What it does: one of two side plates of a small rocking bogie, which carries two load rollers in tandem under a pallet truck's fork tip.

What it meets, from the centre pin's axis, 40 mm above the floor:
- centre pin, 20 mm, on which the bogie rocks in a pressed-in bush, 23 mm outside and 10 mm long;
- two rollers, 80 mm in diameter, on fixed 20 mm axles. Rollers and shims take 68 mm between the plates;
- the arm's plates outside, 89.6 mm apart;
- a window in the fork's top, into which the rollers rise when it is down. It ends 98 mm ahead of the pin.

What it takes: 3.2 kN at the centre pin, 10 mm door sills, floor dirt. The axles mustn't turn or creep sideways.

How many: 800 a year.

The side room settles the thickness. Between rollers and arm there are (89.6 - 68) / 2 = 10.8 mm, so 9.5 mm S355 plate fits and leaves 1.3 mm. The 10 mm bush stands 0.5 mm out of it toward the arm, which leaves 0.8 mm of play. It is laser cut, reamed and zinc plated.

The axles are 104 mm apart, at the centre pin's height. That keeps 24 mm between the rollers and ends the leading one 92 mm from the pin, inside the window.

The outline is a plain slot shape, 142 x 38 mm, so the plate's underside is 21 mm off the floor and clears a sill. The weakest section is at the bush: 1.6 kN x 52 mm = 83 N m on 1.8 cm³ is 47 MPa. The bush itself sees 16 MPa.

To hold each axle, a 4 mm hole runs up through the plate's edge and the axle's hole, and takes a spring pin. It stops the axle both turning and creeping.

The model, in CadQuery:

```python
"""Bogie plate, laid flat: from the centre pin's axis, x runs along the fork and y up."""

import cadquery as cq

SIDES = (-1, 1)  # behind and ahead of the centre pin
T9 = 9.53
PIN_D = 20
BUSH_D = 23
BOGIE_HALF = 52
BOGIE_H = 38

plate = (
    cq.Workplane("XY")
    .slot2D(2 * BOGIE_HALF + BOGIE_H, BOGIE_H)
    .pushPoints([(0, 0)])
    .circle(BUSH_D / 2)
    .pushPoints([(t * BOGIE_HALF, 0) for t in SIDES])
    .circle(PIN_D / 2)
    .extrude(T9)
)

# for the spring pins
spring_pins = (
    cq.Workplane("XZ", origin=(0, 0, T9 / 2))
    .pushPoints([(t * BOGIE_HALF, 0) for t in SIDES])
    .circle(2)
    .extrude(BOGIE_H, both=True)
)

result = plate.cut(spring_pins)
```
